Carbide pads steer a saw blade inside a steel guide head. The front pad must be set to the blade, follow its own wear and open wide for a new blade. This part sets its place.

Distances are from the blade's middle plane, toward the operator:
- Back of the pad at 8.6 mm when set. Pins keep the pad from turning.
- The head's wall runs from 10.6 to 29 mm; a hole through it may be up to 14 mm wide.
- An M5 x 16 socket screw (head 8.5 x 5 mm) comes from the front and holds the pad, whose thread is 6 mm deep.
- Setting to within 0.1 mm; opening by 2 mm.
- The blade pushes with about 300 N.
- Worked from the front with hand tools, among chips and coolant. The setting must not creep.
- Two in each saw: 800 a year.

A hollow screw does all three jobs. It threads into the head with M14 x 1 and sets the pad's depth, while the M5 screw passes through it and draws the pad hard against its end. As the pad can't turn, that one screw also locks the adjuster.

With 1 mm pitch, a tenth of a turn is 0.1 mm and two turns open the slot by 2 mm. At 20 mm long it reaches from the pad to 0.4 mm below the head's face, so nearly all of the wall's 18.4 mm of thread is in use, even when backed off.

The 5.5 mm bore has a 9 mm counterbore, 9 deep. That leaves 11 mm under the screw's head, so 5 mm of the screw enters the pad. The head lies 4 mm below the outer end, clear of the 2.5 mm deep screwdriver slot.

That slot is 2.2 mm wide, for a 12 x 2 mm blade. Only a screwdriver wider than the 9 mm counterbore can turn the adjuster, and standard blades of 10 and 12 mm are 1.6 and 2 mm thick, so a slot of 1.5 mm would take neither.

It is turned and drilled from C45 bar, with 0.5 mm chamfers to start the thread.

CAD program (OpenSCAD, mm):

```openscad
// Pad adjuster. z = 0 is the end against the pad, 8.6 mm from the blade's
// middle plane when set; z runs toward the operator.

$fn = 96;

eps = 0.01;

adjuster_d = 14;
adjuster_pitch = 1;
adjuster_long = 20;
adjuster_slot = [2.2, 2.5];  // width, depth; for a 12 x 2 blade
pad_grip = 11;

m5_hole = 5.5;
m5_head = 8.5;

// A cylinder on z = 0 with both rims chamfered.
module chamfered_cylinder(d, h, c) {
    rotate_extrude()
        polygon([
            [0, 0],
            [d / 2 - c, 0],
            [d / 2, c],
            [d / 2, h - c],
            [d / 2 - c, h],
            [0, h]
        ]);
}

difference() {
    chamfered_cylinder(adjuster_d, adjuster_long, adjuster_pitch / 2);

    translate([0, 0, -eps])
        cylinder(d = m5_hole, h = adjuster_long + 2 * eps);

    translate([0, 0, pad_grip])
        cylinder(d = m5_head + 0.5, h = adjuster_long - pad_grip + eps);

    // for a screwdriver
    translate([-adjuster_d / 2 - eps, -adjuster_slot[0] / 2, adjuster_long - adjuster_slot[1]])
        cube([adjuster_d + 2 * eps, adjuster_slot[0], adjuster_slot[1] + eps]);
}
```
